- Four of these keep a drone's liquid tank down and in place sideways. Rubber pads elsewhere carry its weight.
- Tank side: upright and flat, with an M6 threaded insert 20 mm below the underside of the body's plate. The moulded tank's height varies by up to 1.5 mm either way, and its width by about 1 mm a side.
- Plate: 3 mm laminate, level; its cut-out edge lies 3 mm from the tank's side.
- Load: a 1 g sideways jolt on 17.4 kg, taken by two brackets: 85 N each at the insert.
- Must not pull the tank off its pads or press it down when tightened.
- Pesticide drips. 800 a year.

A moulded tank never comes out quite to size, so the bracket has to fit itself to the tank. It is an angle of 1.9 mm 5052-H32, laser cut and bent once with a 2 mm inside radius.

The leg, 30 mm long, lies on the tank. Its hole is an upright slot, 6.6 mm wide and 9.6 mm long, which gives an M6 bolt 1.8 mm either way. The foot is 22 mm long and lies under the plate. Its two M4 slots run toward the tank and give 1.25 mm either way. So the tank settles on its pads first, and tightening doesn't strain it.

The foot's screws sit 12.5 mm from the tank, 9.5 mm inside the plate's edge, and 16 mm apart.

At the bend, 85 N x 20 mm over a 30 x 1.9 mm section gives 94 MPa, about half of this sheet's yield. Anodising guards it against the liquid.

The model, in FreeCAD:

```python
"""Tank bracket. Its leg lies on the tank at x = 0, its foot under the lower plate; the slots take up the moulding's scatter."""

import math

import FreeCAD as App
import Part
from FreeCAD import Vector

M4_FREE = 4.5
M6_FREE = 6.6
TANK_BOLT_DROP = 20
TANK_BRACKET, TANK_BRACKET_T, TANK_BRACKET_SCREWS, TANK_BRACKET_SLOT = (22, 30, 30), 1.9, (12.5, 16), 2  # foot, width, leg; screws from the tank and apart
TANK_BOLT_SLOT = 3  # upright, so that the bolts go in wherever the tank comes to rest on its pads
BOX_R = 2
TANK_BRACKET_HOLES = [(TANK_BRACKET_SCREWS[0], s * TANK_BRACKET_SCREWS[1] / 2) for s in (-1, 1)]


def bent_strip(foot, leg, t, inner):
    """The section of a bent strip in the XZ plane, its outer sides on the axes."""
    c = inner + t  # centre of the bend, from both outer sides

    def bend(r):
        d = r * math.sqrt(0.5)
        return Part.Arc(Vector(c - r, 0, -c), Vector(c - d, 0, d - c), Vector(c, 0, r - c)).toShape()

    foot_side = Part.makePolygon([Vector(c, 0, 0), Vector(foot, 0, 0), Vector(foot, 0, -t), Vector(c, 0, -t)])
    leg_side = Part.makePolygon([Vector(t, 0, -c), Vector(t, 0, -leg), Vector(0, 0, -leg), Vector(0, 0, -c)])
    return Part.Face(Part.Wire([bend(c)] + foot_side.Edges + [bend(inner)] + leg_side.Edges))


def slot(length, d, depth):
    """A slot along x, length between its centres, from z = 0 up."""
    a, r = length / 2, d / 2
    outline = Part.Wire([
        Part.Arc(Vector(a, -r, 0), Vector(a + r, 0, 0), Vector(a, r, 0)).toShape(),
        Part.makeLine(Vector(a, r, 0), Vector(-a, r, 0)),
        Part.Arc(Vector(-a, r, 0), Vector(-a - r, 0, 0), Vector(-a, -r, 0)).toShape(),
        Part.makeLine(Vector(-a, -r, 0), Vector(a, -r, 0)),
    ])
    return Part.Face(outline).extrude(Vector(0, 0, depth))


(foot, width, leg), t = TANK_BRACKET, TANK_BRACKET_T
bracket = bent_strip(foot, leg, t, BOX_R).extrude(Vector(0, width, 0))
bracket.translate(Vector(0, -width / 2, 0))

for x, y in TANK_BRACKET_HOLES:
    bracket = bracket.cut(slot(TANK_BRACKET_SLOT, M4_FREE, t).translated(Vector(x, y, -t)))

bolt_slot = slot(TANK_BOLT_SLOT, M6_FREE, t)
bolt_slot.Placement = App.Placement(Vector(0, 0, -TANK_BOLT_DROP), App.Rotation(Vector(0, 1, 0), 90))
bracket = bracket.cut(bolt_slot)

result = bracket
Part.show(result)
```
